Design the fixed point on which a tray support plate hangs from a robot's upright. The upright is a steel tube 15 mm thick with 2 mm walls and an 8 mm hole straight through both; a plastic cover, with a 14 mm hole around this point, has its outer face 6 mm off the tube. The support plate is 2 mm steel with a 7.5 mm hole, must stand just clear of the cover, and is kept on by an M5 x 10 screw with a flanged head. When a guest leans on the tray, the plate pushes across the hole's axis with 1,200 N. That load must not rest on the screw. Both parts are powder coated, and the year's quantity is 18,000.

The load arrives outside the cover, so the part has to bring a solid seat out to the plate. A 12 mm collar, 6.5 mm long, passes the cover and stands 0.5 mm proud of it. Its bending stress at the tube wall is 1,200 × 7.4 / 165 mm³ = 54 MPa.

A 7 mm spigot on the collar's face carries the plate. It is 1.8 mm long, less than the plate's thickness, so the screw head clamps the plate and not the spigot. Around the M5 bore, 18.8 mm² of spigot is left, which gives 64 MPa in shear. The 0.5 mm of play in the hole leaves room for two coats of paint.

The 7.9 mm shank runs through both tube walls and holds the bush square for welding. All of this is round, and 18,000 a year suit bar turning. S235 welds well, unlike free-cutting steel. The thread is 12 mm deep and the screw reaches 9.8.

CAD program (OpenSCAD, mm):

```openscad
// Tray bush. z = 0 is the collar's face, where the plate sits, 6.5 mm off the tube; +z runs into the tube.

$fn = 96;

TUBE_W = 15;
BUSH_D = 12;
BUSH_SHANK = 7.9;
BUSH_COLLAR = 6.5;
BUSH_THREAD = 12;
SPIGOT_D = 7;
SPIGOT_L = 1.8;
CHAMFER = 0.5;
eps = 0.01;

// A blind tapped hole from z = 0 up: the thread at its full diameter, then the core drill's end.
module tapped(d, depth) {
    core = d - 0.8;
    rotate_extrude()
        polygon([
            [0, -eps],
            [d / 2, -eps],
            [d / 2, depth],
            [core / 2, depth],
            [core / 2, depth + 3],
            [0, depth + 3 + 0.3 * core]
        ]);
}

module bush() {
    top = BUSH_COLLAR + TUBE_W;
    difference() {
        rotate_extrude()
            polygon([
                [0, -SPIGOT_L],
                [SPIGOT_D / 2, -SPIGOT_L],
                [SPIGOT_D / 2, 0],
                [BUSH_D / 2 - CHAMFER, 0],
                [BUSH_D / 2, CHAMFER],
                [BUSH_D / 2, BUSH_COLLAR],
                [BUSH_SHANK / 2, BUSH_COLLAR],
                [BUSH_SHANK / 2, top - CHAMFER],
                [BUSH_SHANK / 2 - CHAMFER, top],
                [0, top]
            ]);
        translate([0, 0, -SPIGOT_L])
            tapped(5, BUSH_THREAD);
    }
}

bush();
```
